We need a spacer that keeps a crane wheel central in its rocker. The rocker has two cheeks whose inner faces stand 340 mm apart. Between them a wheel hub, 300 mm wide, turns on a fixed 280 mm axle. A spherical roller bearing lies flush in each end of the hub.

One spacer sits on each cheek, round the axle. It may touch only the bearing's inner ring, whose side face runs from 280 to 319 mm diameter; the seal and outer ring turn. Leave 0.5 mm of play at each side of the wheel. The cheeks are welded, so their real gap varies a little. The axle's bore in the cheek is finished at 280.3 mm after welding.

If the machine is forced sideways, one spacer can take 370 kN end-on. The volume is 24 a year.

The gap sets the length: (340 - 300) / 2 - 0.5 = 19.5 mm. I turn the ring from S355 tube, which can be welded to the cheek, and face it to the gap as measured.

Outside it is 314 mm, about 2.5 mm inside the edge of the inner ring's face, so it cannot rub on anything that turns. The bore is 280.3 mm and is ground together with the cheek's after welding, so the axle meets one straight hole.

With 1 mm chamfers at the free end, the contact face runs from 282.3 to 312 mm, or 13,860 mm2. The full 370 kN presses on it with 27 MPa. The end on the cheek stays square for the weld.

The part in CadQuery (millimetres):

```python
"""Rocker nose. It bears on the bearing's inner ring only, and is faced to the measured gap."""

import cadquery as cq

T51 = 50.8
T102 = 101.6
RUN = 0.3
END_PLAY = 0.5
LEAD = 1
MID = 280
BUSH_FLANGE_T = 20
GAP = 685.8
WHEEL_HUB = 300
BOSS_NOSE = 330
ROCKER_W = GAP - 2 * (T51 + END_PLAY + BUSH_FLANGE_T)
ROCKER_GAP = ROCKER_W - 2 * T102
ROCKER_NOSE_L = (ROCKER_GAP - WHEEL_HUB) / 2 - END_PLAY


def profile(*points):
    """Half a section (radius, z), to be revolved about Z."""
    return cq.Workplane("XZ").polyline(points).close()


stock = 0

a, nose, top, c = (MID + RUN) / 2 - stock, BOSS_NOSE / 2 - 8, ROCKER_NOSE_L, LEAD + stock
result = profile(
    (a, 0), (nose, 0), (nose, top - LEAD), (nose - LEAD, top), (a + c, top), (a, top - c)
).revolve(360, (0, 0), (0, 1))
```
